Needed: the shaft that joins the last gear of a robot's drive to its wheel. 200 a year. All positions run outward from the gear's inner face, z = 0.

- Gear with collar: bore 20.02, z 0 to 19, with a 6 mm keyway. It must not slide off inward.
- The next gear of the drive turns across the shaft's inner end, with its face at z = -5.
- Two 6004 bearings, bore 20, at z 19 to 31 and 53 to 65, with a loose sleeve of bore 20.3 between them. The shaft is pressed in from outside when both are in place.
- Lip seal for a 25 mm shaft, z 66 to 73.
- Wheel hub: bore 20, z 74 to 96, with a 6 mm keyway. It is clamped from outside, and a fitter must get it off with hand tools.
- The tyre's middle is at z = 65 and its radius is 100.
- Worst load at the tyre: 1,200 N upward together with 360 N sideways, and 29 N m of torque, reversing.
- Grease inside, carpet dust outside.

The worst section is the key seat under the wheel hub, at z = 76. The bending there is 1,200 × 11 + 360 × 100 = 49 N m. With the 3.5 mm deep seat taken off a 20 mm shaft, that gives about 77 MPa. Turned and ground 42CrMo4 carries this in reversed bending with a good margin.

A shaft that was tight over its whole length would be hard to press in and would score. It is tight only under the two bearings, at 20.006 mm, with 19.6 mm between them. The gear seat is 19.99 mm and the hub seat 19.98 mm, so gear and wheel slide on by hand. A bearing seat that started with a square edge, 0.2 mm high, could still score as the shaft is pressed in. So each starts with a lead-in, at z = 19 and z = 53, 0.2 mm deep and 0.7 mm long.

A 25 mm shoulder from z = 65 to 74 does three jobs: it stops against the outer bearing, runs in the seal and backs the wheel hub. The shaft ends 0.5 mm inside the hub, so a washer and an M6 screw clamp the hub and not the shaft's end. At the other end a groove takes a circlip that holds the gear, and the shaft stops at z = -4, 1 mm short of the next gear. The two milled seats take keys 14 and 18 mm long.

The part in build123d (millimetres):

```python
"""Wheel shaft. z = 0 is the gear's inner face."""

from build123d import *

CASE_FLOOR = 154
CASE_OUT = 164
BULL_GEAR_Z = 135
RIM_Z, RIM_HUB, WHEEL_KEYS = 178, 53, ((9, 14), (85, 18))  # keys: place along the shaft, length
SHAFT_FIT = 0.006
WHEEL_BEARINGS = (CASE_FLOOR, CASE_OUT + 24)
GEAR_SEAT, SHAFT_RELIEF = 19.99, 19.6  # the wheel shaft is tight only under its bearings
SEAT_LEAD = 0.7  # length of the taper that leads each bearing seat into its ring


def turned(outside, inside=(), edge=0.5):
    """A round piece along z. Each profile is its start, then (diameter, end) for each step, with the diameter that it starts from as a third item if it tapers; an outer edge gets a lead-in if the faces beside it are both at least 3 x edge long."""
    def corners(profile):
        z, points = profile[0], []
        for diameter, end, *start in profile[1:]:
            points, z = points + [((start or [diameter])[0] / 2, z), (diameter / 2, end)], end
        return points
    outer = corners(outside)
    points = outer + (corners(inside)[::-1] if inside else [(0, outer[-1][1]), (0, outer[0][1])])
    points = [Vector(p) for p in dict.fromkeys(points)]
    turns = [(p, p - points[k - 1], points[(k + 1) % len(points)] - p) for k, p in enumerate(points)]
    leads = [p for p, a, b in turns if p.X > 0 and a.cross(b).Z > 0 and min(a.length, b.length) >= 3 * edge]
    with BuildPart() as piece:
        with BuildSketch(Plane.XZ) as profile:
            Polygon(*points, align=None)
            if edge and leads:
                chamfer([profile.vertices().sort_by_distance(p)[0] for p in leads], edge)
        revolve(axis=Axis.Z)
    return piece.part


def blind(at, way, diameter, thread, depth):
    """A blind tapped hole: the thread, then the tap drill down to depth, with its point."""
    pitch = PITCH[diameter]
    core = (diameter - pitch) / 2
    with BuildPart() as hole:
        with BuildSketch(Plane.XZ):
            Polygon((0, 0), (diameter / 2, 0), (diameter / 2, thread), (core, thread), (core, depth), (0, depth + 0.6 * core), align=None)
        revolve(axis=Axis.Z)
    return Plane(at, z_dir=way).location * hole.part


KEYS = {2: (1.2, 1), 5: (3, 2.3), 6: (3.5, 2.8)}  # DIN 6885: width, then depth in the shaft and in the hub
PITCH = {2: 0.4, 3: 0.5, 4: 0.7, 5: 0.8, 6: 1, 8: 1.25, 12: 1.75}


def key_seat(shaft, width, z, length):
    with BuildPart() as seat:
        with BuildSketch(Plane((shaft / 2 - KEYS[width][0], 0, z), x_dir=(0, 0, 1), z_dir=(1, 0, 0))):
            SlotOverall(length, width)
        extrude(amount=width)
    return seat.part


def wheel_seats():
    return [(z - BULL_GEAR_Z, z - BULL_GEAR_Z + BEARINGS[6004][2]) for z in WHEEL_BEARINGS]


BEARINGS = {6000: (10, 26, 8), 6001: (12, 28, 8), 6004: (20, 42, 12), 6900: (10, 22, 6), 6902: (15, 28, 7)}

end = RIM_Z + RIM_HUB - BULL_GEAR_Z - 0.5
(a0, a1), (b0, b1) = wheel_seats()
with BuildPart() as shaft:
    add(turned([-4, (GEAR_SEAT, -1.3), (19, 0), (GEAR_SEAT, a0 - 2), (SHAFT_RELIEF, a0), (20 + SHAFT_FIT, a0 + SEAT_LEAD, SHAFT_RELIEF), (20 + SHAFT_FIT, a1), (SHAFT_RELIEF, b0), (20 + SHAFT_FIT, b0 + SEAT_LEAD, SHAFT_RELIEF), (20 + SHAFT_FIT, b1), (25, 74), (19.98, end)]))
    add([key_seat(20, 6, *key) for key in WHEEL_KEYS], mode=Mode.SUBTRACT)
    add(blind((0, 0, end), (0, 0, -1), 6, 17, 20), mode=Mode.SUBTRACT)

result = shaft.part
```
